Each of our drones carries two battery packs on its top plate, and each pack needs a tray: 80 trays a year.

Datum: the pack's centre on the plate's upper face, x outboard, y forward. The pack is 66 mm wide (x), 150 mm long and 52 mm high, and weighs 1 kg. Its leads leave the rear end, from 13 mm above its base.

The plate has M3 nuts at x = 4 and y = -48, 0 and 48. Two hook-and-loop straps, 20 mm wide and 1.2 mm thick, go round the pack at y = ±30. They must not pass through the plate, which is the roof of a dry space. A hood's flange begins 39 mm inboard of the datum. Two leg cups, 32 mm across with a 29.6 mm bore, open in the plate's face at x = 37 and y = ±65, partly under the tray; they have drains of their own.

A hard landing presses the pack down with 40 N, and sharp manoeuvres push it sideways with 10 N. Crews change packs with wet gloves. No metal may touch the pack's underside.

The straps decide the shape. They have to run between pack and plate, so the tray lifts the pack 5.4 mm and has channels 21 mm wide and 1.6 mm deep across its underside for them.

The base is a ladder. Two side rails carry the pack's edges, and three bars lie over the nuts. The windows between them save material. The plate closes them from below, so water leaves the two middle ones through the strap channels, and the two end ones at their outboard edge, where they reach about 2 mm over the open leg cups. The screw heads sit in counterbores on a 1.6 mm floor, about 2 mm below the pack.

Lips 14 mm high stand at both ends and near the four corners, with 0.5 mm of play. They reach 8.6 mm up the pack. That takes the sideways push, stays below the leads, and lets a gloved hand drop the pack in. The tray reaches 36.5 mm inboard, clear of the hood.

At 80 a year I print it in PETG, flat on its base. The loads are small and the plastic doesn't mind detergent.

The part in build123d (millimetres):

```python
"""Battery tray. A ladder that is screwed down through its three bars; +x is outboard."""

from build123d import *

BATTERY_W = 66
BATTERY_L = 150
TRAY_T, TRAY_LIP, TRAY_END, TRAY_PLAY, TRAY_RAIL, TRAY_BAR, TRAY_SEAT = 5.4, 14, 5, 0.5, 8, 12, 1.6  # the screws' heads stay 2 under the pack
TRAY_HOLES = [(4, y) for y in (-48, 0, 48)]  # outside the dry room
STRAP_Y = 30
STRAP_W = 20
STRAP_WAY = 1.6
SHEET_HOLE = 3.4
UP = (Align.CENTER, Align.CENTER, Align.MIN)
PX = (1, 0, 0)
PZ = (0, 0, 1)


def post(at, way, d, length, mode=Mode.ADD):
    """A round boss from a point along a direction."""
    with Locations(Plane(at, z_dir=way).location):
        Cylinder(d / 2, length, align=UP, mode=mode)


def hole(at, way, d, depth):
    post(at, way, d, depth, Mode.SUBTRACT)


def block(xs, ys, zs, mode=Mode.ADD):
    """A box between two values on each axis."""
    with Locations((sum(xs) / 2, sum(ys) / 2, sum(zs) / 2)):
        Box(*(abs(b - a) for a, b in (xs, ys, zs)), mode=mode)


half_w, half_l, bars = BATTERY_W / 2 + TRAY_PLAY, BATTERY_L / 2 + TRAY_PLAY, [y for _, y in TRAY_HOLES]
with BuildPart() as tray:
    with BuildSketch():
        Rectangle(BATTERY_W - 1, 2 * half_l + 2)
        edges = [-half_l + TRAY_BAR / 2, *(y + way * TRAY_BAR / 2 for y in bars for way in (-1, 1)), half_l - TRAY_BAR / 2]
        for y0, y1 in zip(edges[::2], edges[1::2]):
            with Locations((0, (y0 + y1) / 2)):
                RectangleRounded(BATTERY_W - 1 - 2 * TRAY_RAIL, y1 - y0, 1.2, mode=Mode.SUBTRACT)
    extrude(amount=TRAY_T)
    for way in (-1, 1):
        block((-11, 11), (way * half_l, way * (half_l + TRAY_END)), (0, TRAY_LIP))
        for side in (-1, 1):
            block((side * (half_w - 2), side * half_w), (way * 44, way * 67), (0, TRAY_T))
        for x in (half_w, -half_w - 3):
            with BuildSketch(Plane.YZ.offset(x)) as lip:
                Polygon((way * 44, 0), (way * 67, 0), (way * 67, TRAY_LIP), (way * 52, TRAY_LIP), align=None)
                fillet(lip.vertices().group_by(Axis.Y)[-1], 3)
            extrude(amount=3, dir=PX)
        with Locations((0, way * STRAP_Y, 0)):
            Box(BATTERY_W, STRAP_W + 1, STRAP_WAY, align=UP, mode=Mode.SUBTRACT)
    for x, y in TRAY_HOLES:
        hole((x, y, 0), PZ, SHEET_HOLE, TRAY_T)
        hole((x, y, TRAY_SEAT), PZ, 6.4, TRAY_T)

result = tray.part
```
